- A push rod turns an aileron ±20 degrees through this lever, which stands under the aileron.
- Datum: the hinge axis, with x aft along the push rod's line and y square to it, downward.
- Aileron's lower face: y = 11.4 at x = 6 and 11.1 at x = 33. Its front edge is at x = 2.9. It is painted cedar, left bare under this lever.
- Servo arm: 24 mm long, parallel to this lever; the two must turn through equal angles.
- Rod end: a ball link held by an M3 screw. It stands on this lever's inboard face, with the ball's centre 7 mm from the lever's middle plane.
- Load: the servo can stall at 2 N m, which puts 83 N in the rod. Normal flight needs less than half.
- Outdoors, in the airstream.
- 40 a year, for left and right wings alike.

Equal angles need equal, parallel levers, so the eye's centre sits 24 mm square below the hinge axis. The aileron's face begins behind the hinge, and the blade therefore leans forward from its foot to the eye. I sinter it in PA12 and paint it. It is symmetric about its own plane, so one part fits both wings.

The blade is 6 mm thick. The eye is 9 mm across with a 4 mm bore for an M3 heat-set insert, because a screw cut straight into nylon would wear. With the servo stalled, the two walls beside the bore carry 83 / (2 x 2.5 x 6) = 2.8 MPa. The rod pulls 7 mm beside the blade's middle, which bends them with up to 83 x 7 / (2 x 2.5 x 6² / 6) = 19 MPa more. That makes 22 MPa, against about 45 for sintered PA12.

Cedar is soft, so the load is spread by a foot 27 mm long, 22 mm wide and 1.5 mm thick. Over 594 mm2 the glue sees 0.14 MPa in shear; the twist of 83 x 7 = 581 N mm raises it to 0.28 MPa at the worst corner. The eye stands 12.6 mm below the face, which adds 83 x 12.6 / (22 x 27² / 6) = 0.4 MPa of pull at the foot's end. The foot's face follows the aileron's slight slope, with 0.1 mm left for glue.

CAD program (CadQuery, mm):

```python
"""Aileron horn."""

import math
import cadquery as cq

GLUE = 0.1
WING = [(94, 1054), (820, 1054), (1615, 1017), (1940, 880)]
WING_EDGE = ((94, 720), (820, 720), (1940, 745))  # trailing edge
FOIL = [(0, 0, 0), (0.004, 1.4, 1.2), (0.0125, 2.6, 2.05), (0.025, 3.7, 2.85), (0.05, 5.05, 3.8), (0.1, 6.8, 4.85), (0.2, 8.65, 5.55),
        (0.3, 9.3, 5.55), (0.4, 9.1, 5.2), (0.5, 8.2, 4.6), (0.6, 6.7, 3.8)]
SKIN = 0.9
AILERON_HINGE = (812, 3)
AILERON_SERVO_Y, AILERON_LINK = 1323, 4.6  # degrees that the link line falls toward the servo
ARM_R = 24
ARM_FACE = 7
LINK_L = 64
HORN_T = 6


def between(rows, at):
    """The second value of the rows at the first, on straight lines."""
    (a, p), (b, q) = next(((r, s) for r, s in zip(rows, rows[1:]) if at <= s[0]), rows[-2:])
    return p + (q - p) * (at - a) / (b - a)


def chord(y):
    """Leading and trailing edge of the wing's inner face."""
    return between(WING, y), between(WING_EDGE, y)


def link_frame(hinge, aft, outward, fall=0):
    """fall: degrees by which the servo lies further out than the hinge."""
    plane = cq.Plane(origin=hinge, xDir=aft, normal=cq.Vector(aft).cross(cq.Vector(outward)))
    return cq.Location(plane) * cq.Location((0, 0, 0), (0, 0, 1), -fall) * cq.Location((-LINK_L, 0, 0))


AILERON_LINKAGE = link_frame((AILERON_HINGE[0], AILERON_SERVO_Y, AILERON_HINGE[1]), (-1, 0, 0), (0, 0, -1), AILERON_LINK)  # in the left wing


def horn_blade(face):
    """About the hinge; face gives the height of the control surface at a distance behind it."""
    return (
        cq.Workplane("XY")
        .polyline([(5.5, face(5.5)), (30, face(30)), (30, face(30) + 2), (2.5, ARM_R + 3.5), (-3.5, ARM_R - 2.5)])
        .close()
        .extrude(HORN_T / 2, both=True)
        .union(cq.Workplane("XY").moveTo(0, ARM_R).circle(4.5).extrude(HORN_T / 2, both=True))
        .cut(cq.Workplane("XY").moveTo(0, ARM_R).circle(2).extrude(HORN_T, both=True))  # M3 heat-set insert
    )


def horn(face):
    foot = (
        cq.Workplane("XY")
        .polyline([(6, face(6)), (33, face(33)), (33, face(33) + 1.5), (6, face(6) + 1.5)])
        .close()
        .extrude(11, both=True)  # spreads the load
    )
    return horn_blade(face).union(foot)


HORN = cq.Location((LINK_L, 0, ARM_FACE - HORN_T / 2))


def horn_face(linkage, points):
    seen = [((linkage * HORN).inverse * cq.Location(p)).toTuple()[0] for p in points]
    return lambda x: between([(p[0], p[1] + GLUE) for p in seen], x)


def wedge(x, y, up, out=SKIN):
    """A point on the flat rear part of the upper (1) or lower (-1) face."""
    slope = FOIL[-1][1 if up > 0 else 2] / 100 / (1 - FOIL[-1][0])
    return x, y, up * ((x - chord(y)[1]) * slope + out * math.hypot(1, slope))


y = (AILERON_LINKAGE * HORN).toTuple()[0][1]

result = horn(horn_face(AILERON_LINKAGE, [wedge(x, y, -1) for x in (AILERON_HINGE[0], chord(y)[1])]))
```
